An equipment case 328 mm long, of up to 7 kg, is bolted down on a flat plate along its two long sides, and this piece joins one side to the plate. The case wall has M3 threads 13 mm above the plate, at -140.5, -57, 26.5 and 140.5 mm from mid-length. The plate takes M5 screws, whose holes may be a few millimetres out along the case. Nothing may reach more than 30 mm from the wall. It works in dry indoor air, and 300 are needed a year.

Half the case's weight is about 35 N, so access and fit decide the shape more than strength does. I use an angle the full length of the case, punched from 1.5 mm 5052 aluminium and folded once. At 11.5 mm from the wall, 35 N bends the fold with 400 N·mm. Over 328 mm that is only 3.3 MPa.

- The upright leg is 20 mm high. Its four holes are countersunk, so the M3 heads lie flush and leave the M5 screws clear.
- The foot is 18 mm wide, with four slots of 14.5 x 6 mm at 88.5 mm pitch. An M5 screw can sit 4.75 mm either way along the case.
- The slots' centre line is 11.5 mm out, so a 10 mm washer clears the fold by 3.5 mm and stays on the foot.

The model, in build123d:

```python
"""Front angle."""

from build123d import *

LENGTH = 328
T, BEND_R = 1.5, 1.5
SETBACK = T + BEND_R
LIP_SCREW = 8.5
DIVIDER_X = 35  # a panel across the case; the third screw is LIP_SCREW short of its face
ROW_X = (-140.5, -57, DIVIDER_X - LIP_SCREW, 140.5)
ANGLE_SCREW_Z = 13
ANGLE_FOOT, ANGLE_H = 18, 20
SLOT_L, SLOT_W, SLOT_OUT = 14.5, 6, 11.5
SLOT_X = [88.5 * (k - 1.5) for k in range(4)]
SINK_D, SINK_HOLE = 6, 4
X, Y, Z = Vector(1, 0, 0), Vector(0, 1, 0), Vector(0, 0, 1)


def at(point, axis):
    """A place whose z lies along axis, and whose x points up if it can."""
    return Location(Plane(point, x_dir=X if abs(axis.Z) > 0.9 else Z, z_dir=axis))


ANGLE_SINKS = {s: [(Vector(x, s * T, ANGLE_SCREW_Z), s * Y) for x in ROW_X] for s in (-1, 1)}


def lip(corner, out, up, length, height, t=T, r=BEND_R):
    """A square bend and its leg; corner is the middle of the sharp outside edge."""
    with BuildPart() as bent:
        with BuildSketch(Plane(corner, x_dir=out, z_dir=out.cross(up))):
            with Locations((-r - t, r + t)):
                Circle(r + t)
                Circle(r, mode=Mode.SUBTRACT)
                Rectangle(r + t, r + t, align=(Align.MIN, Align.MAX), mode=Mode.INTERSECT)
            with Locations((0, r + t)):
                Rectangle(t, height - r - t, align=(Align.MAX, Align.MIN))
        extrude(amount=length / 2, both=True)
    return bent.part


def punches(holes, sinks=()):
    """What the round punches and the countersink take out of a sheet."""
    with BuildPart() as sink:
        Cone(SINK_HOLE / 2, SINK_D / 2, (SINK_D - SINK_HOLE) / 2, align=(Align.CENTER, Align.CENTER, Align.MAX))
        Cylinder(SINK_HOLE / 2, 2 * T)
    return [Solid.make_cylinder(d / 2, T, Plane(p, z_dir=-way)) for d, way, points in holes for p in points] + [at(*s) * sink.part for s in sinks]


s = -1

with BuildPart() as angle:
    with BuildSketch():
        with Locations((0, s * (ANGLE_FOOT + SETBACK) / 2)):
            Rectangle(LENGTH, ANGLE_FOOT - SETBACK)
        with Locations([(x, s * SLOT_OUT) for x in SLOT_X]):
            SlotOverall(SLOT_L, SLOT_W, mode=Mode.SUBTRACT)
    extrude(amount=T)
    add(lip((0, 0, 0), -s * Y, Z, LENGTH, ANGLE_H))
    add(punches([], ANGLE_SINKS[s]), mode=Mode.SUBTRACT)

result = angle.part
```
